A pallet truck's fork is a steel channel, open below, 180 wide with a 6 mm top. Its flanges stop 150 short of the tip and are 38 high there. Only the top runs on, narrowing in a straight line on each side to 72 at the tip. Design the piece that closes this open end.

It should guide a badly aimed fork past the pallet's runners, and hold a photoelectric sensor that looks straight ahead. The sensor has an M12 thread, and its 17 mm head stands 3 out from its seat. It must not take the blow if the fork runs into something.

Datum is the underside of the top. Nothing may hang more than 54 below it, as the fork sinks close to the floor. 600 a year.

The top's outline already has the right wedge shape, so the toe follows it: one strip of 4 mm S235, bent twice into a blunt V and welded under the top and to the flanges' ends. It is 38 high, to match the flanges, so no step can catch on a runner.

The sides run in at about 20 degrees, from the fork's full width to a nose 76 wide. That nose can be some 50 mm further off line than the square fork could, and still slide in.

The nose's face lies 5 mm behind the edge of the top. The sensor's head stands out 3, so against anything that reaches up to the top, such as a runner, the 6 mm top strikes first and the sensor stays 2 behind it. Something lower slips under the top and would hit the sensor first, as its head is 3 ahead of the bare nose. So a ring of S235, 5 thick, 20 in the bore and 30 outside, is welded to the nose round the hole. It comes level with the top's edge, 2 ahead of the head, and takes that blow. Only something that fits into its bore, such as the end of a thin bar, can still reach the head.

A 12.5 mm hole in the middle of the nose, 19 below the top, takes the sensor with a nut behind. The strip is laser-cut flat with its hole and bent over a 5 mm radius. The ring is then welded round its outside only, which leaves the bore free for the head. Just 4 mm is left between ring and top, so there the nose is welded to the top from inside.

The part in CadQuery (millimetres):

```python
"""Fork toe. The underside of the fork's top is at z = 204, and the fork's tip at y = 1226."""

import math
import cadquery as cq


def both(half):
    """The corners of a symmetric outline, from those of its right half."""
    return half + [(-x, y) for x, y in half[::-1]]


FORK_W = 180
FORK_L = 1200
FORK_T = 6
FORK_TOP = 210
CARRIAGE_FRONT = 6
CARRIAGE_T = 20
HEEL_Y = CARRIAGE_FRONT + CARRIAGE_T
FORK_END = HEEL_Y + FORK_L
TOE_Y = FORK_END - 150
TOE_FRONT = FORK_END - 5
TOE_X = 38
TOE_H = 38
TOE_T = 4
GUARD_BORE = 20
GUARD_D = 30
TIP_SENSOR_Z = FORK_TOP - FORK_T - TOE_H / 2
FORK_CEILING = FORK_TOP - FORK_T


def toe_side(y):
    """The toe's side, which runs in one line from the fork's full width to its nose."""
    return FORK_W / 2 - (FORK_W / 2 - TOE_X) * (y - TOE_Y) / (TOE_FRONT - TOE_Y), y


def make_fork_toe():
    lean = math.atan2(FORK_W / 2 - TOE_X, TOE_FRONT - TOE_Y)
    foot_x, foot_y = toe_side(TOE_Y + 1.4)
    section = both([
        (TOE_X - TOE_T * math.tan(math.pi / 4 - lean / 2), TOE_FRONT - TOE_T),
        (foot_x - TOE_T * math.cos(lean), foot_y - TOE_T * math.sin(lean)),
        (foot_x, foot_y),
        (TOE_X, TOE_FRONT),
    ])
    toe = (
        cq.Workplane("XY", origin=(0, 0, FORK_CEILING - TOE_H))
        .polyline(section)
        .close()
        .extrude(TOE_H)
    )
    # the bends, inside and outside
    toe = toe.edges("|Z").edges(">>Y[-2]").fillet(5)
    toe = toe.edges("|Z").edges(">Y").fillet(5 + TOE_T)

    # a welded ring round the sensor's head, level with the top's edge
    guard = (
        cq.Workplane("ZX", origin=(0, FORK_END, TIP_SENSOR_Z))
        .circle(GUARD_D / 2)
        .circle(GUARD_BORE / 2)
        .extrude(TOE_FRONT - FORK_END)
    )
    sensor_hole = (
        cq.Workplane("ZX", origin=(0, TOE_FRONT, TIP_SENSOR_Z))
        .circle(12.5 / 2)
        .extrude(-TOE_T)
    )
    return toe.union(guard).cut(sensor_hole)


result = make_fork_toe()
```
